A bundle of eight cables hangs down a robot's first axis and twists by ±170° as the robot turns. A clamp grips it at the top; this part holds that clamp off the robot's tower.

Datum: the first axis at the clamp's mid-height, x forward, y left, z up, in mm.

- Tower pad: faces rearward at x = 98, with M6 threads at y = −57, z = ±12.
- Clamp: its feet rest on a face at x = 25. Its M6 screws come from behind at y = −26 and 58, z = 0. There is no room to hold a nut.
- A motor stands behind x = −29. A drum swings behind x = 6 where y is under −20 and behind x = 25 where it is under −45, and everything right of y = −80 is taken.
- Load: 1.5 kg of cable, and endless twisting to and fro.
- 1,500 a year, no stamping press.

Pad and clamp face the same way but lie 73 mm apart, so a strip with two opposite bends joins them: a short foot on the pad, a web running back, and a long leg across, against the clamp's feet. It stays out of the drum's path.

The strip is 3 mm DC01 steel, 44 mm high, standing on edge under the weight. The load makes 15 N × 98 mm = 1.5 Nm, and the section 3 × 44² / 6 = 968 mm³, so upright bending makes 1.5 MPa. The weight also hangs 58 mm left of the web, and 15 N × 58 mm = 0.87 Nm twists the web to 3 × 870 / (44 × 3²) = 6.6 MPa. The harness's own twist bends the strip the flat way, where the section is only 44 × 3² / 6 = 66 mm³, so each Nm makes 15 MPa. Even 3 Nm makes only 45 MPa, which DC01 bears without end. The height is there for the two pad screws, 24 mm apart, and to keep the twisting harness steady.

The leg has two 8.75 mm holes for self-clinching M6 nuts, since no spanner gets behind it. The foot has plain 6.6 mm holes. Laser cutting and a press brake need no tool of its own. It is tumbled, because cables lie close to its edges, and zinc plated.

The model, in build123d:

```python
"""Harness hanger. Here z counts from the robot's foot: the brief's datum lies at z = 670."""

import math
from collections import namedtuple
from build123d import *

CENTRE = (0, 0)
LEAD = 0.8  # lead-in chamfer
SHEET = 3
BEND_R = 3
CLEARANCE = {3: 3.4, 4: 4.5, 6: 6.6, 8: 9, 10: 11, 12: 13.5, 16: 17.5}
CLINCH = {4: (5.4, 7.9, 2), 6: (8.75, 11, 4.1)}
Cut = namedtuple("Cut", "kind side top floor d at inner pitch", defaults=([CENTRE], 0, 0))
Screws = namedtuple("Screws", "side seat face at d length lock", defaults=[""])  # heads bear at seat, the thread begins at face


def polar(radius, angle, about=CENTRE):
    return about[0] + radius * math.cos(math.radians(angle)), about[1] + radius * math.sin(math.radians(angle))


def circle_of(count, pcd, start=0, about=CENTRE):
    return [polar(pcd / 2, start + 360 * k / count, about) for k in range(count)]


HANGER_Y = 16
HANGER_Z = 670
HANGER_PAD, HANGER_LEG, HANGER_FOOT, HANGER_WIDTH = 98, -42, -66, 44  # the bracket that holds this clamp off the tower's back
CLAMP_HIGH = 50
CLAMP_PITCH = 84
LOCKED = " with thread lock"  # the harness twists these screws to and fro
HANGER_SCREWS = Screws("-X", HANGER_PAD - SHEET, HANGER_PAD, circle_of(2, HANGER_WIDTH - 20, 90, (HANGER_FOOT + 9, HANGER_Z)), 6, 12, LOCKED)
HANGER_CLAMP_SCREWS = Screws("-X", CLAMP_HIGH / 2 - SHEET, CLAMP_HIGH / 2, circle_of(2, CLAMP_PITCH, 0, (HANGER_Y, HANGER_Z)), 6, 12, LOCKED)
AXES = {"X": ((0, 1, 0), (0, 0, 1), (1, 0, 0)), "Y": ((1, 0, 0), (0, 0, 1), (0, 1, 0)), "Z": ((1, 0, 0), (0, 1, 0), (0, 0, 1))}
CUT = Mode.SUBTRACT
DRILL_POINT = math.tan(math.radians(31)) / 2  # of a 118 degree drill, in diameters


def point(side, height, at=CENTRE):
    u, v, w = map(Vector, AXES[side[-1]])
    return u * at[0] + v * at[1] + w * height


def sign(side):
    return -1 if side[0] == "-" else 1


def seat(side, height, at=CENTRE, angle=0):
    """A place on a face, with z pointing out of it and x at that angle."""
    return Location(Plane(point(side, height, at), point(side, 0, polar(1, angle)), point(side, sign(side))))


def corners(points):
    """The corner circles of a polygon (u, v, radius), given anticlockwise; a hollow corner's radius is negative."""
    circles = []
    for before, (u, v, r), after in zip(points[-1:] + points[:-1], points, points[1:] + points[:1]):
        come, go = math.atan2(v - before[1], u - before[0]), math.atan2(after[1] - v, after[0] - u)
        turn = math.remainder(go - come, math.tau)
        r = math.copysign(r, turn)
        circles.append((*polar(r / math.cos(turn / 2), math.degrees(come + turn / 2) + 90, (u, v)), r))
    return circles


def oblong(u0, u1, v0, v1, r):
    return corners([(u0, v0, r), (u1, v0, r), (u1, v1, r), (u0, v1, r)])


def outline(side, height, circles, inset=0):
    """The sketch that a belt round these circles (u, v, radius) encloses, moved in by inset."""
    if len(circles) == 1:
        return Face(Wire.make_circle(circles[0][2] - inset, Plane(seat(side, height, circles[0][:2]))))
    normals = [math.degrees(math.atan2(b[1] - a[1], b[0] - a[0]) - math.acos((a[2] - b[2]) / math.dist(a[:2], b[:2]))) for a, b in zip(circles, circles[1:] + circles[:1])]
    arcs = []
    for (*at, r), come, go in zip(circles, normals[-1:] + normals[:-1], normals):
        sweep = (go - come) % 360 if r > 0 else -((come - go) % 360)
        radius = max(r - inset, min(r, 2)) if r > 0 else min(r - inset, -1)
        at = polar((r - inset - radius) / (math.cos(math.radians(sweep / 2)) or 1), come + sweep / 2, at)
        arcs.append([point(side, height, polar(radius, come + sweep * k, at)) for k in (0, 0.5, 1)])
    return Face(Wire([edge for a, b in zip(arcs, arcs[1:] + arcs[:1]) for edge in (Edge.make_three_point_arc(*a), Edge.make_line(a[2], b[0]))]))


def turned(side, points, at=CENTRE):
    """A body of revolution from (radius, height) corners; a third number rounds that corner."""
    spots = [point(side, p[1], polar(p[0], 53, at)) for p in points]
    section = Face(Wire.make_polygon(spots))
    for p, spot in zip(points, spots):
        if len(p) > 2:
            section = section.fillet_2d(p[2], [section.vertices().sort_by_distance(spot)[0]])
    return Solid.revolve(section, 360, Axis(point(side, 0, at), point(side, 1)))


def pilot_hole(cut):
    """Diameter and depth of the drill that goes before a tap or a reamer."""
    depth = abs(cut.top - cut.floor)
    return (round(cut.d - cut.pitch, 1), depth + 2 * cut.pitch) if cut.kind == "tap" else (round(cut.d - 0.2, 1), depth + 1)


def chips(cut):
    """What one cut takes away."""
    if cut.kind in ("flat", "keyseat"):
        circles = oblong(*cut.at, 11) if cut.kind == "flat" else [(*at, cut.d / 2) for at in cut.at]
        return [Solid.extrude(outline(cut.side, cut.floor, circles), point(cut.side, cut.top - cut.floor))]
    r, depth = cut.d / 2, abs(cut.top - cut.floor)
    if cut.kind in ("tap", "ream"):
        d, deep = pilot_hole(cut)
        line = [(0, 0), (r, 0), *([(r, -depth), (d / 2, -depth), (d / 2, -deep)] if cut.kind == "tap" else [(r, -deep)]), (0, -deep - d * DRILL_POINT * (d <= 25))]
    elif cut.kind == "bore":
        line = [(0, 0), (r + LEAD, 0), (r, -LEAD), (r, -depth), (0, -depth)]
    else:
        line = [(cut.inner / 2, 0), (r, 0), (r, -depth), (cut.inner / 2, -depth - cut.d * DRILL_POINT * (cut.kind == "drill"))]
    tool = turned("Z", line)
    return [seat(cut.side, cut.top, at) * tool for at in cut.at]


def machine(cuts):
    """Faces, bores, drills and taps the piece that is being built."""
    for cut in cuts:
        add(chips(cut), mode=CUT, clean=False)


Fold = namedtuple("Fold", "side path start end")  # the path runs along the middle of the sheet
MID = SHEET / 2
CLAMP_END = CLAMP_PITCH / 2 + 11
HARNESS_HANGER = Fold("Z", [(HANGER_PAD - MID, HANGER_FOOT), (HANGER_PAD - MID, HANGER_LEG), (HANGER_CLAMP_SCREWS.face + MID, HANGER_LEG), (HANGER_CLAMP_SCREWS.face + MID, HANGER_Y + CLAMP_END + 3)],
                      HANGER_Z - HANGER_WIDTH / 2, HANGER_Z + HANGER_WIDTH / 2)


def fold(strip):
    """Adds a strip that is bent along its path."""
    spots = [point(strip.side, strip.start, at) for at in strip.path]
    normals = [(b - a).normalized().cross(point(strip.side, 1)) for a, b in zip(spots, spots[1:])]
    mitres = [(a + b) * (MID / (1 + a.dot(b))) for a, b in zip(normals[:1] + normals, normals + normals[-1:])]
    section = Face(Wire.make_polygon([p + m for p, m in zip(spots, mitres)] + [p - m for p, m in zip(spots, mitres)][::-1]))
    for before, corner, mitre in zip(spots, spots[1:-1], mitres[1:]):
        for way in (mitre, -mitre):
            section = section.fillet_2d(BEND_R + SHEET * (way.dot(corner - before) > 0), [section.vertices().sort_by_distance(corner + way)[0]])
    extrude(section, strip.end - strip.start, dir=point(strip.side, 1))


def passing(screws):
    return Cut("spot", screws.side, screws.seat, screws.face, CLEARANCE[screws.d], screws.at)


def clinched(screws):
    """Holes for self-clinching nuts."""
    return Cut("spot", screws.side, screws.face, screws.face - sign(screws.side) * SHEET, CLINCH[screws.d][0], screws.at)


with BuildPart() as hanger:
    fold(HARNESS_HANGER)
    machine([passing(HANGER_SCREWS), clinched(HANGER_CLAMP_SCREWS)])

result = hanger.part
```
